A gimballed camera is tilted by a motor on one side and needs a free-running support on the other. This arm gives that support. Datum: where the gimbal's axes cross; x toward this arm, y to the rear, z up, in mm.
- Crossbar: end face at x 50.5, y 53 to 60, 24 high; M3 threads at y 56.5, z ±7. The arm must sit square on it.
- Camera: its side turns at x 30. A 6 diameter pin stands out of it along x, to x 37.
- Bearing: 6 × 13 × 5, on that pin, from x 31 to 36. It must not be forced out of line.
- Balance: the opposite arm with the fixed half of its motor weighs about 65 g, and the two should match about the roll axis.
- Landing load: 17 N.
- 100 a year.

Alignment and balance matter here; 17 N does not. The arm is a 7 mm plate with a round boss, 33 mm across, that reaches in to 1 mm from the camera. Both are milled from one 6061-T6 block.

The bearing's seat is bored in the boss at 13.03 mm, 5 mm deep. That slight play lets the outer ring settle in line with the motor before its bonding sets, whereas a press fit would force it. Behind the seat a 10 mm relief clears the pin's end and the inner ring.

With a solid boss the arm and bearing ring would weigh about 78 g. Six 7 mm holes round the bearing, 22 mm deep from the camera's side, take out 14 g and bring it to the 65 g opposite. They leave 1.5 mm of wall on both sides.

At the crossbar a 1.5 mm step forms a shoulder that squares the arm, and two M3 screws with sunk heads clamp it.

CAD program (build123d, mm):

```python
"""Pivot arm, drawn in place from the brief's datum, with x toward this arm and y to the rear. It is the same either way up."""

import math
from build123d import *

CLEAR = {2.5: 2.9, 3: 3.4, 4: 4.5}             # clearance holes for M2.5, M3 and M4 screws
LEAD_IN = 0.5


def polar(radius, angles, centre=0):
    return [(centre + radius * math.cos(math.radians(a)), radius * math.sin(math.radians(a))) for a in angles]


def oblong(width, length, radius, x=0, y=0):
    return [(x + i * width / 2, y + j * length / 2, radius) for i, j in ((1, -1), (1, 1), (-1, 1), (-1, -1))]


WIDE_CORNER_R = 6.5
BAR_Y, BAR_T, BAR_H = 53, 7, 24
CAMERA = (60, 72, 74)
CAMERA_X = CAMERA[0] / 2
YOKE_X, YOKE_T, YOKE_CUP_R = 49, 7, 16.5
YOKE_BOLTS = [(BAR_Y + BAR_T / 2, z) for z in (7, -7)]
YOKE_REBATE = 1.5              # each arm sits against the bar with a shoulder
PIVOT_BEARING = (6, 13, 5)
RING_PLAY = 0.03
PIVOT_HOLES, PIVOT_HOLE = polar(11.5, range(0, 360, 60)), (7, 22)     # in the pivot arm's boss, so that the yoke balances about its roll axis


def corners(points, inset=0, closed=True):
    """For each corner of an anticlockwise outline: where its arc starts, its middle and its end, after moving the sides in by inset."""
    out = []
    for i, (x, y, *radius) in enumerate(points):
        here = Vector(x, y)
        if not closed and i in (0, len(points) - 1):
            out.append((here, here, here))
            continue
        before = (here - Vector(*points[i - 1][:2])).normalized()
        after = (Vector(*points[(i + 1) % len(points)][:2]) - here).normalized()
        turn = math.atan2(before.cross(after).Z, before.dot(after))
        inward = Vector(-before.Y - after.Y, before.X + after.X).normalized()
        here += inward * (inset / math.cos(turn / 2))
        r = max(radius[0] - inset * math.copysign(1, turn), 0) if radius and radius[0] else 0
        reach = r * abs(math.tan(turn / 2))
        out.append((here - before * reach, here + inward * math.copysign(r / math.cos(turn / 2) - r, turn), here + after * reach))
    return out


def outline(points, inset=0):
    """A face bounded by straight sides and round corners."""
    arcs, edges = corners(points, inset), []
    for (_, _, last), (start, middle, end) in zip(arcs[-1:] + arcs, arcs):
        if (start - last).length > 1e-6:
            edges.append(Edge.make_line(last, start))
        if (end - start).length > 1e-6:
            edges.append(Edge.make_three_point_arc(start, middle, end))
    return Face(Wire(edges))


def blended(sketch, radius):
    """The sketch with its inside corners filled to a radius; a negative radius rounds its outside corners instead."""
    return Face(sketch.face().outer_wire().offset_2d(radius).offset_2d(-radius))


def bore(plane, places, d, depth=None):
    """Holes into the piece being built, from a plane that looks out of it; right through if there is no depth."""
    with BuildSketch(plane if depth else plane.offset(500), mode=Mode.PRIVATE) as holes:
        with Locations(*places):
            Circle(d / 2)
    extrude(holes.sketch, amount=depth or 1000, dir=-plane.z_dir, mode=Mode.SUBTRACT)


def lead_in(plane, d, size=LEAD_IN):
    """A chamfer on the mouth of the bore at a plane's origin."""
    add(Solid.make_cone(d / 2 - 0.1, d / 2 + size, size + 0.1, plane.offset(-size - 0.1)), mode=Mode.SUBTRACT)


def along_arm(x):
    """The plane across an arm at x, looking outward; its x and y are the arm's y and z."""
    return Plane.YZ.offset(x)


YOKE_HEAD_D = 6.2
YOKE_CUP_X, YOKE_SEAT = CAMERA_X + 1, 5


def yoke_plan():
    back = BAR_Y + BAR_T + 1
    with BuildSketch() as plan:
        Circle(YOKE_CUP_R)
        add(outline([(1, -YOKE_CUP_R + 0.1), (back, -BAR_H / 2, 3), (back, BAR_H / 2, 3), (1, YOKE_CUP_R - 0.1)]))
    return blended(plan.sketch, 2 * WIDE_CORNER_R)


REBATE_PLAN = oblong(2 * BAR_T, 2 * BAR_H, 0, BAR_Y + BAR_T)


def yoke_arm():
    """An arm of the yoke with its round boss, on the +x side."""
    with BuildPart() as arm:
        extrude(along_arm(YOKE_X) * yoke_plan(), amount=YOKE_T, dir=(1, 0, 0))
        with BuildSketch(along_arm(YOKE_CUP_X)):
            Circle(YOKE_CUP_R)
        extrude(amount=YOKE_X - YOKE_CUP_X)
        extrude(along_arm(YOKE_X) * outline(REBATE_PLAN), amount=YOKE_REBATE, mode=Mode.SUBTRACT)
        bore(along_arm(0), YOKE_BOLTS, CLEAR[3])
        bore(along_arm(YOKE_X + YOKE_T), YOKE_BOLTS, YOKE_HEAD_D, YOKE_T - YOKE_SEAT)
    return arm.part


PIVOT_RELIEF = (10, 20)

with BuildPart() as arm:
    add(yoke_arm())
    mouth = Plane((YOKE_CUP_X, 0, 0), z_dir=(-1, 0, 0))
    bore(mouth, [(0, 0)], PIVOT_BEARING[1] + RING_PLAY, PIVOT_BEARING[2])
    bore(mouth, [(0, 0)], *PIVOT_RELIEF)
    bore(along_arm(YOKE_CUP_X + PIVOT_HOLE[1]), PIVOT_HOLES, *PIVOT_HOLE)
    lead_in(mouth, PIVOT_BEARING[1], 0.3)

result = arm.part
```
